- Keeps one rotor of an indoor toy quadcopter off walls. A parent fits and removes it by hand, with the propeller pulled off its shaft.
- Measure from the rotor's axis and from the shoulder of the motor cap it sits on; mm.
- Cap: 11.2 across up to the shoulder, then a 9.2 spigot, 2.3 high. On its inboard side is a key 1.6 wide, standing out 0.6 and 1.2 high.
- Two barbs on the cap, at 90° either side of outboard: 3.6 wide, reaching 7.0 from the axis, flat undersides 3.0 below the shoulder.
- Propeller: 46 across, blades between 4 and 8 above the shoulder.
- The next rotors, with guards of their own, stand 53 away, at 135° either side of outboard.
- Load: 3 N inward from a wall, on the guard's outermost edge. Nothing may touch the blades.
- Rooms only; 400,000 a year.

The guard must flex in a bump and survive being clipped on many times, so it is moulded in PA6.

- A full ring at 32 mm radius would run into the next guard. An arc of about 120° faces outward instead, 2.4 mm thick in the middle, with 3.8 mm balls as blunt ends.
- Three spokes run level below the blades, then sweep up to the arc. They are 1.6 mm wide, to block little air, and 2.2 mm high, to resist bending upward. With all 3 N on the middle one, the bending stress is 3 x 8.3 / 0.76 = 33 MPa.
- The spokes widen toward the ring, to 3.4 mm inside its wall.
- The ring's 9.3 mm bore has 0.1 mm of play on the spigot, and a notch takes the key.
- Two loops with 0.8 mm legs spring 0.4 mm over the barbs. With a rigid root the strain would be 1.5 x 0.8 x 0.4 / 4.4² = 2.5 %; round elbows lower it.

The model, in build123d:

```python
"""Guard. The rotor's axis is z, x points outboard, and the cap's shoulder is at z = 21.5."""

import math
from functools import cache
from build123d import *

SHOULDER_Z = 21.5
CAP_Z = 23.8
SPIGOT_D = 9.2
CLIP_W, CLIP_WINDOW, CLIP_Z = 6.4, 4.0, (17.2, 18.4, 23.6)
CLIP_T = 0.8
LOOP_GAP, LOOP_CORNER = 0.1, 0.5
ELBOW_R, ELBOW_L = 0.4, 1.2  # each leg hangs from a round elbow, which bends with it
RING_D, RING_PLAY = 12.4, 0.05
CLIP_R = RING_D / 2 + ELBOW_R
KEY_W, KEY_T, KEY_H = 1.6, 0.6, 1.2  # on the spigot's inboard side, under a notch in the ring: turned round, the guard stands too high to catch
GUARD_R, GUARD_Z, GUARD_SPAN = 32, 30.2, 120.6
ARC_D, BALL_D, NECK_R = (2.4, 1.5), 3.8, 1.6  # the arc in its middle and at its ends
SPOKE_W, SPOKE_H, SPOKE_D = 1.6, 2.2, 1.5  # an upright oval under the blades, round where it meets the arc
SPOKE_ANGLE, BLEND_R = 39.5, 0.7
ROOT_W, ROOT_L = 3.4, 2.2  # each spoke flares into the ring
SPOKE, SPOKE_BENDS = [(5.4, 22.65), (27.7, 21.7), (30.2, 30), (GUARD_R, GUARD_Z)], (7, 1.6)  # centre line (radius, height), and its bend radii


def on_arm(bearing, along, across=0, z=0):
    """A place at a bearing round the rotor's axis, with x pointing outward."""
    return Rot(0, 0, bearing) * Pos(along, across, z)


def turned(points):
    """A solid about z from its (radius, height) outline."""
    with BuildPart() as solid:
        with BuildSketch(Plane.XZ):
            Polygon(*points, align=None)
        revolve(axis=Axis.Z)
    return solid.part


def loop(radius, thick, width, window, bottom, bar, top, parting):
    """A catch loop on the +x side of a cap: two flat legs that hang from elbows, and a bar that is bent to the cap's round."""
    slope, under, knee = math.tan(math.radians(0.6)), top - thick, window / 2 - 0.1
    ridge = thick + (under - parting) * slope
    with BuildSketch(Plane.XZ) as leg:
        Polygon(((under - bottom) * slope, bottom + 0.25), (0.25, bottom), (ridge - (parting - bottom) * slope, bottom), (ridge, parting),
                (ridge - (top - parting) * slope, top), (-ELBOW_L, top), (-ELBOW_L, under), (0, under), align=None)
        fillet(vertices().sort_by_distance((0, under))[0], ELBOW_R)
        fillet(vertices().sort_by_distance((thick, top))[0], 2 * ELBOW_R)
    sections = [Pos(math.sqrt(radius ** 2 - y ** 2), y) * leg.face().moved(Plane.XZ.location) for y in (-knee, 0, knee)]
    with BuildPart() as band:
        loft(sections)
        for side, section in ((-1, sections[0]), (1, sections[2])):
            extrude(section, width, dir=(0, side, 0))
        with BuildSketch(Plane.YZ):
            legs = [(width / 2 - (parting - bottom) * slope, bottom), (width / 2, parting), (width / 2, top + 1)]
            opening = [(window / 2, bar), (window / 2 + (top + 1 - bar) * slope, top + 1)]
            for side, mode in ((legs, Mode.ADD), (opening, Mode.SUBTRACT)):
                Polygon(*side, *[(-y, h) for y, h in side[::-1]], align=None, mode=mode)
            fillet(vertices().group_by(Axis.Y)[0], LOOP_CORNER)
        extrude(amount=2 * radius, mode=Mode.INTERSECT)
    return band.part


def spoke_line():
    """The centre line of a spoke, in the XZ plane: level from the ring, then up to the arc."""
    with BuildLine(Plane.XZ) as line:
        FilletPolyline(*SPOKE, radius=SPOKE_BENDS)
    return line.wire()


def spoke():
    """One spoke: a flared root, an oval run under the blades, and a bend that tapers up to the arc."""
    level, bend, rise, *neck = spoke_line().order_edges()

    def section(edge, t, width, height):
        way = edge % t
        return Wire([Edge.make_ellipse(height / 2, width / 2, Plane(edge @ t, x_dir=way.cross(Vector(0, -1, 0)), z_dir=way))])

    root = ROOT_L / level.length
    with BuildPart() as rod:
        add(Solid.make_loft([section(level, root * t, SPOKE_W + (ROOT_W - SPOKE_W) * (1 - t) ** 2, SPOKE_H) for t in (0, 0.5, 1)]))
        add(Solid.make_loft([section(level, t, SPOKE_W, SPOKE_H) for t in (root, 1)]))
        tapers = [(bend, k / 6, 0.8 * (k / 6) ** 2) for k in range(7)]
        for run in (tapers, [tapers[-1], (rise, 1, 1)]):
            add(Solid.make_loft([section(edge, t, SPOKE_W + (SPOKE_D - SPOKE_W) * f, SPOKE_H + (SPOKE_D - SPOKE_H) * f) for edge, t, f in run]))
        add(Solid.sweep(Face(section(rise, 1, SPOKE_D, SPOKE_D)), Wire(neck)))
    return rod.part


def guard_key(play=0):
    """The key on the -x side of a cap's spigot; with play, its notch in the guard's ring."""
    with BuildPart() as key:
        for z, lean in ((SHOULDER_Z - 0.2, 0), (SHOULDER_Z + KEY_H + play, 0.1)):
            with BuildSketch(Plane.XY.offset(z)), Locations((-SPIGOT_D / 2, 0)):
                RectangleRounded(2 * (KEY_T + play) - lean, KEY_W + 2 * play - lean, 0.3)
        loft(ruled=True)
    return key.part


@cache
def make_guard():
    with BuildPart() as guard:
        stations = [k / 5 - 1 for k in range(11)]
        for t in stations:
            with BuildSketch(Plane.XZ.rotated((0, 0, t * GUARD_SPAN / 2))):
                with Locations(Location((GUARD_R, GUARD_Z), -90)):
                    Circle((ARC_D[0] + (ARC_D[1] - ARC_D[0]) * t * t) / 2)
        loft()
        with Locations((0, 0, GUARD_Z)), PolarLocations(GUARD_R, 2, -GUARD_SPAN / 2, GUARD_SPAN, endpoint=True):
            Sphere(BALL_D / 2)
        fillet(guard.edges().filter_by(GeomType.BSPLINE).filter_by(lambda e: e.length < BALL_D * math.pi), NECK_R)
        rod = spoke()
        add([rod.rotate(Axis.Z, a) for a in (-SPOKE_ANGLE, 0, SPOKE_ANGLE)])
        seams = guard.edges().filter_by(GeomType.BSPLINE).filter_by(lambda e: e.length < 2 * math.pi * SPOKE_D)
        fillet([seams.sort_by_distance(on_arm(a, GUARD_R - 1, 0, GUARD_Z).position)[0] for a in (-SPOKE_ANGLE, 0, SPOKE_ANGLE)], BLEND_R)
        bore = SPIGOT_D / 2 + RING_PLAY
        add(turned([(bore + 0.3, SHOULDER_Z), (RING_D / 2, SHOULDER_Z), (RING_D / 2, CAP_Z + 0.1), (bore, CAP_Z + 0.1), (bore, SHOULDER_Z + 0.3)]))
        add(guard_key(LOOP_GAP), mode=Mode.SUBTRACT)
        clip = loop(CLIP_R, CLIP_T, CLIP_W, CLIP_WINDOW, *CLIP_Z, SPOKE[0][1])
        add([Rot(0, 0, a) * clip for a in (90, -90)])
    return guard.part


result = make_guard()
```
